- Needed: 200,000 a year, for a small steering servo.
- Takes the drive from the motor's pinion and passes it to the next wheel, turning freely on a fixed steel pin of 1.2 mm.
- Datum: its own lower thrust face, mm.
- Motor pinion: nylon, 10 teeth, module 0.2, profile shift 0.45, 2.5 over the tips, 6.4 away, at heights -0.25 to 2.25. Reduction 5.4:1.
- Next wheel: 37 teeth, module 0.3, 11.4 over the tips, 7 away, at heights 1.2 to 2.2. Reduction 3.7:1. It overlaps this gear.
- Thrust faces: a 3 mm boss at -0.05 and another gear's underside at 2.6.
- Room across: 11.7.
- Up to 3,330 rpm; 5.6 mN m at stall. Greased.

The two reductions fix 54 teeth for the wheel and 10 for the pinion on top. Both are moulded in acetal in one piece, with teeth and bore in the same mould half so that they run true.

The wheel is 0.8 mm thick, which leaves 0.4 mm to the next wheel that passes over it. At 11.05 mm over the tips it clears the walls by about 0.3 mm a side. The pinion's teeth run up to 2.4 mm, past both faces of the wheel that they drive. At stall they push with 5.6 / 1.49 = 3.8 N.

A 2.3 mm hub rises another 0.15 mm, so that a smooth ring rubs on the gear above, and not the teeth. It ends at 2.55 mm, which leaves 0.05 mm of play. The bore is 1.23 mm, for 0.03 mm of play on the pin. Three gates fill the wheel evenly; they break off in wells 0.25 mm deep, clear of the thrust face.

The model, in CadQuery:

```python
"""First gear."""

from math import acos, cos, degrees, hypot, pi, radians, sin, sqrt, tan
import cadquery as cq

SMALL_LEAD_IN = 0.15
PIN_CENTRES = 7
MOTOR_CENTRES = 6.4


class Mesh:
    def __init__(self, centres, module, pinion, wheel, shift, backlash, pinion_tip, wheel_tip, way=0):  # way: from pinion to wheel, degrees off +x
        self.centres, self.module = centres, module
        self.pinion, self.wheel = pinion, wheel
        self.shift, self.backlash = shift, backlash
        self.pinion_tip, self.wheel_tip = pinion_tip, wheel_tip
        self.way = way


PRESSURE_ANGLE, TIP_CLEARANCE = 20, 0.3  # degrees, and a share of the module
MESH_1 = Mesh(MOTOR_CENTRES, 0.2, 10, 54, 0.45, 0.03, 2.5, 11.05)  # motor to first gear
MESH_2 = Mesh(PIN_CENTRES, 0.3, 10, 37, 0.25, 0.04, 3.65, 11.4)  # first to second gear
FACE_1 = 0.8
FACE_2 = 1
WHEEL_GAP = 0.4
RUN, END_PLAY = 0.03, 0.05  # play of the running bores on the diameter, and at each thrust face
HUB_D, HUB_H = 2.3, 0.15  # thrust hub on each pinion, which keeps its teeth off the next gear
GATES, WELL_D, WELL_DEPTH = 3, 1.2, 0.25  # wells under each wheel, in which the gates break off
WELL_R = 3
H_DECK = 18.4
PIN_BOSS_H = 0.2
H_GEAR_1 = H_DECK + PIN_BOSS_H + END_PLAY
H_GEAR_2 = H_GEAR_1 + FACE_1 + WHEEL_GAP
H_GEAR_3 = H_GEAR_2 + FACE_2 + WHEEL_GAP
PIN_D = 1.2
PINION_CHAMFER = 0.1


def polar(radius, angle):
    return radius * cos(radians(angle)), radius * sin(radians(angle))


def involute(angle):
    return tan(angle) - angle


def toothing(mesh, teeth, shift, tip_d, mate_tip_d, first):
    """Outline of an involute spur gear with full-round roots and a tooth at the angle first; each of a pair gives half the backlash."""
    alpha, step = radians(PRESSURE_ANGLE), 360 / teeth
    pitch_r = mesh.module * teeth / 2
    base_r, tip_r = pitch_r * cos(alpha), tip_d / 2
    root_r = mesh.centres - mate_tip_d / 2 - TIP_CLEARANCE * mesh.module
    thickness = mesh.module * (pi / 2 + 2 * shift * tan(alpha)) - mesh.backlash / 2

    def half(radius):
        return degrees(thickness / (2 * pitch_r) + involute(alpha) - involute(acos(min(base_r / radius, 1))))

    round_r = mesh.module / 2
    for _ in range(20):  # the round that touches the root circle and both flanks
        round_r = (round_r + base_r * radians(step / 2 - half(root_r + round_r))) / 2
    foot_r = hypot(base_r, max(sqrt(max((root_r + round_r) ** 2 - base_r ** 2, 0)) - round_r, 0))
    mid_r = foot_r + (tip_r - foot_r) * 0.45
    outline = cq.Workplane("XY").moveTo(*polar(foot_r, first - half(foot_r)))
    for k in range(teeth):
        at = first + k * step
        outline = (
            outline
            .threePointArc(polar(mid_r, at - half(mid_r)), polar(tip_r, at - half(tip_r)))
            .threePointArc(polar(tip_r, at), polar(tip_r, at + half(tip_r)))
            .threePointArc(polar(mid_r, at + half(mid_r)), polar(foot_r, at + half(foot_r)))
            .threePointArc(polar(root_r, at + step / 2), polar(foot_r, at + step - half(foot_r)))
        )
    return outline.close()


def pinion_outline(mesh):
    """A tooth points at the wheel."""
    return toothing(mesh, mesh.pinion, mesh.shift, mesh.pinion_tip, mesh.wheel_tip, mesh.way)


def wheel_outline(mesh):
    """A gap faces the pinion."""
    alpha, teeth = radians(PRESSURE_ANGLE), mesh.pinion + mesh.wheel
    working = acos(mesh.module * teeth * cos(alpha) / (2 * mesh.centres))
    both_shifts = teeth * (involute(working) - involute(alpha)) / (2 * tan(alpha))
    return toothing(mesh, mesh.wheel, both_shifts - mesh.shift, mesh.wheel_tip, mesh.pinion_tip, mesh.way + 180 + 180 / mesh.wheel)


def gate_wells(radius):
    """Sunk into a wheel's underside, so that no gate stands above it"""
    well = cq.Solid.makeCone(WELL_D / 2, (WELL_D - WELL_DEPTH) / 2, WELL_DEPTH)
    return cq.Workplane("XY").polarArray(radius, 0, 360, GATES).eachpoint(lambda loc: well.moved(loc))


wheel_mesh = MESH_1
face = FACE_1
pinion_mesh = MESH_2
height = H_GEAR_3 - END_PLAY - H_GEAR_1
shaft_d = PIN_D

bore_r, teeth_h = (shaft_d + RUN) / 2, height - HUB_H
end_r = pinion_mesh.pinion_tip / 2 - PINION_CHAMFER
pinion = (
    pinion_outline(pinion_mesh)
    .extrude(teeth_h)
    .intersect(cq.Workplane(obj=cq.Solid.makeCone(end_r + teeth_h, end_r, teeth_h)))  # the teeth's ends lead into the next wheel
)

gear = (
    wheel_outline(wheel_mesh)
    .extrude(face)
    .union(pinion)
    .union(cq.Workplane("XY").circle(HUB_D / 2).extrude(height))
    .cut(cq.Workplane("XY").circle(bore_r).extrude(height))
    .cut(cq.Workplane(obj=cq.Solid.makeCone(bore_r + SMALL_LEAD_IN, bore_r, SMALL_LEAD_IN)))
    .cut(gate_wells(WELL_R))
)

result = gear
```
